- Job: hold the air hoses of a robot welding gun against the flat side of its arm, so that they don't whip as the robot moves.
- Lines: two 12 mm hoses, and on one side of the gun a 5 mm lead as well, lying next to each other.
- Arm: 10 mm steel wall with two M5 threads, 44 mm apart, in a line across the hoses.
- The hoses must not be crushed or chafed, and must come free with ordinary tools.
- Surroundings: weld spatter now and then, some oil and water.
- The same part fits both sides of the arm. 40 a year.

Side by side the lines need 12 + 12 + 5 = 29 mm, so the clip is a bridge with a channel 30 wide. The channel is 12 deep, the hoses' own diameter: with the feet tight on the arm the hoses are held but not flattened.

Acetal is smooth and doesn't chafe a hose, and oil and water leave it alone. Forty a year doesn't justify a mould, so it is milled from bar, with a straight channel that one cutter makes in a pass. Sharp edges at the channel's open ends would still chafe, though, just where the hoses bend away and rub as the robot moves, so the channel's sides and roof are afterwards rounded to 1 mm there.

The block is 56 x 24 x 16. That leaves 4 mm over the hoses and a 13 mm foot at each end, with a 5.5 mm hole for an M5 screw. The screws press on solid feet, not on the bridge. It is symmetrical, so it fits either side.

The part in FreeCAD (millimetres):

```python
"""Hose clip."""

import FreeCAD as App
import Part
from FreeCAD import Vector

CLEAR = {4: 4.5, 5: 5.5, 6: 6.6, 8: 9, 10: 11, 12: 13.5}
CLIP = (24, 56, 16)
CLIP_PITCH = 44
CLIP_SLOT = (30, 12)
MOUTH_R = 1  # at the channel's open ends, where the hoses bend away


def drilled(shape, d, depth, top):
    return shape.cut(Part.makeCylinder(d / 2, depth, top, Vector(0, 0, -1)))


width, length, height = CLIP
clip = Part.makeBox(width, length, height, Vector(-width / 2, -length / 2, 0))
corners = [e for e in clip.Edges if e.BoundBox.ZLength > height - 0.1]
clip = clip.makeFillet(2, corners)

clip = clip.cut(Part.makeBox(width, *CLIP_SLOT, Vector(-width / 2, -CLIP_SLOT[0] / 2, 0)))
mouths = [e for e in clip.Edges if abs(e.CenterOfMass.x) > width / 2 - 0.1
          and abs(e.CenterOfMass.y) < CLIP_SLOT[0] / 2 + 0.1
          and e.CenterOfMass.z < CLIP_SLOT[1] + 0.1]
clip = clip.makeFillet(MOUTH_R, mouths)

for y in (-CLIP_PITCH / 2, CLIP_PITCH / 2):
    clip = drilled(clip, CLEAR[5], height, Vector(0, y, height))

result = clip
Part.show(result)
```
